Small folding scissors must open themselves after each cut, against friction of up to 25 N·mm near shut that falls as they open through 22 degrees. Counting from the scissor rivet, x toward the tips and y toward the free shank, the fixed arm offers a slit 0.7 mm wide from x = -12.5 to -7 with its floor at y = -1.5 and the top of its lip at y = 0.9, and behind it a pocket back to x = -24.3; the free shank's underside passes (-5.3, 1.9) when shut and rises to the rear at about 20 degrees. The layer is 2.25 mm wide, the spring has to stay in place without any further part, and 100,000 a year will see sweat and rain.

There is little height but some 17 mm of length, so a hairpin fits: one leg rooted in the slit, a loop at the rear of the pocket, and a 15.3 mm leg forward to the shank. It is bent from hard 301 strip, 0.6 x 2.0 mm, which needs no hardening after bending.

The estimated torque is 35 N·mm shut and 21 open, to be tested. Shut, that is about 6.2 N at the tip. On a 17 mm arm to the back of the loop it gives some 880 MPa, hence hard strip. The loop's inner radius is 2.4 mm, four times the thickness, so the strip bends without cracking.

A straight root would be loose in a 0.7 mm slit. So the root has a kink of 5 degrees as it sits, made sharper when free. It wedges itself between the slit's floor and lip, and its grip hardly depends on the slit's exact width.

The part in FreeCAD (millimetres):

```python
"""Scissor spring. A hairpin leaf, as it sits with the scissors shut; free, it stands wider open and its kink is sharper.

The origin is the middle of the root's front end, at (-7.2, -1.1) from the scissor rivet; x and y point as in the brief.
"""

import math

import FreeCAD as App
import Part
from FreeCAD import Vector

LEAF_T, LEAF_W, LEAF_BACK, LOOP_R, LOOP, LEAF_LEG = 0.6, 2.0, 11.6, 2.7, 189, 15.3  # a hairpin
TOE_L, TOE_ANGLE, KINK = 1.9, 3, 5  # its root is kinked, and wedges itself between the floor and the lip of the arm's slit


def ahead(start, heading, length):
    a = math.radians(heading)
    return start + Vector(length * math.cos(a), length * math.sin(a), 0)


def bend(start, heading, turn, radius):
    """Middle and end of a clockwise bend."""
    centre = ahead(start, heading - 90, radius)
    return [ahead(centre, heading + 90 - t, radius) for t in (turn / 2, turn)]


def leaf_side(offset):
    """Edges, start and end of the line that runs this far to the left of the leaf's middle."""
    radius = LOOP_R + offset
    heading = 180 + TOE_ANGLE
    start = ahead(Vector(0, 0, -LEAF_W / 2), heading + 90, offset)
    toe = ahead(start, heading, TOE_L)
    kink_mid, kink = bend(toe, heading, KINK, radius)
    heading -= KINK
    back = ahead(kink, heading, LEAF_BACK)
    loop_mid, loop = bend(back, heading, LOOP, radius)
    heading -= LOOP
    leg = ahead(loop, heading, LEAF_LEG)
    edges = [
        Part.LineSegment(start, toe).toShape(),
        Part.Arc(toe, kink_mid, kink).toShape(),
        Part.LineSegment(kink, back).toShape(),
        Part.Arc(back, loop_mid, loop).toShape(),
        Part.LineSegment(loop, leg).toShape(),
    ]
    return edges, start, leg


outer, outer_start, outer_end = leaf_side(LEAF_T / 2)
inner, inner_start, inner_end = leaf_side(-LEAF_T / 2)
root_end = Part.LineSegment(inner_start, outer_start).toShape()
leg_end = Part.LineSegment(outer_end, inner_end).toShape()
outline = Part.Wire(outer + [leg_end] + inner[::-1] + [root_end])
spring = Part.Face(outline).extrude(Vector(0, 0, LEAF_W))

result = spring
Part.show(result)
```
